The canopy of a foam plane hooks into the nose by a tongue. Bare foam would wear and crush there, so the nose needs a hard catch, let in flush with its sloping front seam.

Distances run down the seam from a point 1.8 mm above its top edge, in line with the seam, on the centre plane; the seam slopes at 47°.

- Tongue: 2 mm thick, 8 mm long down the seam, from 13 to 21 mm. It enters and leaves on a slant, 32° from square to the seam's face.
- The canopy's face lies directly on the seam, so nothing may stand proud.
- The foam nose can be recessed for this part from 3 to 26 mm down, up to 24 mm each side of centre.
- Load: an upward pull of 10 N on the canopy, about 7 N of it up along the seam.
- The canopy is opened at every battery change. 4,000 planes a year.

The job is to turn a pull on a 2 mm tongue into a gentle pressure on foam. A plate of 2 mm plywood does this. It is laser-cut and glued flush into the seam.

The outline widens down the seam, from 10 mm across at the top to 44 mm at the foot. A pull up the seam therefore wedges the whole width against the foam: 7 N over 44 × 2 = 88 mm² is 0.08 MPa.

The slot is 8.6 × 2.6 mm, which gives the tongue 0.3 mm all round, enough to find it by hand. Above the slot 7.7 mm of wood remain, so the shear there is 7 / (2 × 7.7 × 2) = 0.2 MPa.

The part in CadQuery (millimetres):

```python
"""Nose strip."""

import cadquery as cq

PLY = 2
PLAY = 0.2  # of a tab in its slot, and of what slides in foam
TONGUE_DOWN = 13
TONGUE_L = 8
NOSE_STRIP = [(5, 5), (15, 18), (24, 22)]  # the tongue bears in its slot: down the seam, half width


def both_sides(half):
    """The outline whose one side is these (x, half width)."""
    return [(x, -y) for x, y in half] + half[::-1]


corners = both_sides(NOSE_STRIP)
length, width = TONGUE_L + 2 * PLAY, PLY + 2 * PLAY

result = (
    cq.Workplane("XY")
    .polyline(corners)
    .close()
    .moveTo(TONGUE_DOWN + TONGUE_L / 2, 0)
    .rect(length + PLAY, width + PLAY)
    .extrude(PLY)
)
```
